- Insulating beam in a generator's terminal box: it carries four copper bars, three phases and neutral, at 400 V.
- Datum: inner face of the box's rear wall, and underside of the bars.
- The opposite wall is 522 mm away. Both are earthed sheet with a 9 mm hole for an M8 screw, 20 mm below the bars.
- The bars are 80 mm wide and 650 mm long, and cross the beam 80.5, 195.5, 310.5 and 425.5 mm from the datum wall, each with an 11 mm hole for an M10 screw.
- The generator's barrel begins 130 mm below the bars.
- Two beams share the load. A short circuit of 12 kA, about 30 kA at its peak, drives the bars apart.
- Up to 120 °C, vibration, some dust.
- 240 a year.

This beam is support and insulation in one, so it is GPO-3, a glass-polyester laminate that resists tracking and heat. A 40 x 40 mm bar is sawn to 522 mm, so that it just fits between the walls, then drilled and tapped.

Bars 115 mm apart push each other with 0.0000002 x 30,000² / 0.115 = 1.6 kN per metre. For bars about 0.65 m long, each M10 screw sees some 0.5 kN sideways. Laminate threads are weaker than steel ones, so they are deep: 28 mm for M10 and 22 mm for the M8 in each end.

All holes are blind. The M10 core holes stop 7.5 mm above the underside, and about 50 mm of laminate lies between an earthed end screw and the nearest bar's screw. The bar itself is nearer: from its edge to the end of the M8 thread is 24 mm. On the surface, 35 mm remains between bars and 40 mm to the nearer wall.

CAD program (OpenSCAD, mm):

```openscad
// Bus cleat. The rear wall's inner face lies at y = -1170.5, and the underside of the bars at z = 430.

$fn = 96;

eps = 0.01;

HOUSING_Y = 1680;
BOX_Y = [-1173, -646];
BOX_T = 2.5;
CLEAT_Y = [BOX_Y[0] + BOX_T, BOX_Y[1] - BOX_T];
CLEAT_Z = [390, 430];
NEUTRAL_Y = 590;
POLE_PITCH = 115;
BUS_Y = [for (k = [0:3]) NEUTRAL_Y + POLE_PITCH * k];
LAMINATE_TAP = [[8, 22], [10, 28]];
PITCH = [[8, 1.25], [10, 1.5]];

function span(bay) = bay[1] - bay[0];
function middle(bay) = (bay[0] + bay[1]) / 2;

// Blind thread from the origin down; the core hole runs three pitches further.
module tapped(d) {
    depth = lookup(d, LAMINATE_TAP);
    pitch = lookup(d, PITCH);
    translate([0, 0, -depth])
        cylinder(d = d, h = depth + eps);
    translate([0, 0, -depth - 3 * pitch])
        cylinder(d = d - pitch, h = 3 * pitch + eps);
}

difference() {
    translate([-20, CLEAT_Y[0], CLEAT_Z[0]])
        cube([40, span(CLEAT_Y), span(CLEAT_Z)]);

    for (y = BUS_Y)
        translate([0, y - HOUSING_Y, CLEAT_Z[1]])
            tapped(10);

    for (end = [[CLEAT_Y[0], 1], [CLEAT_Y[1], -1]])
        translate([0, end[0], middle(CLEAT_Z)])
            rotate([90 * end[1], 0, 0])
                tapped(8);
}
```
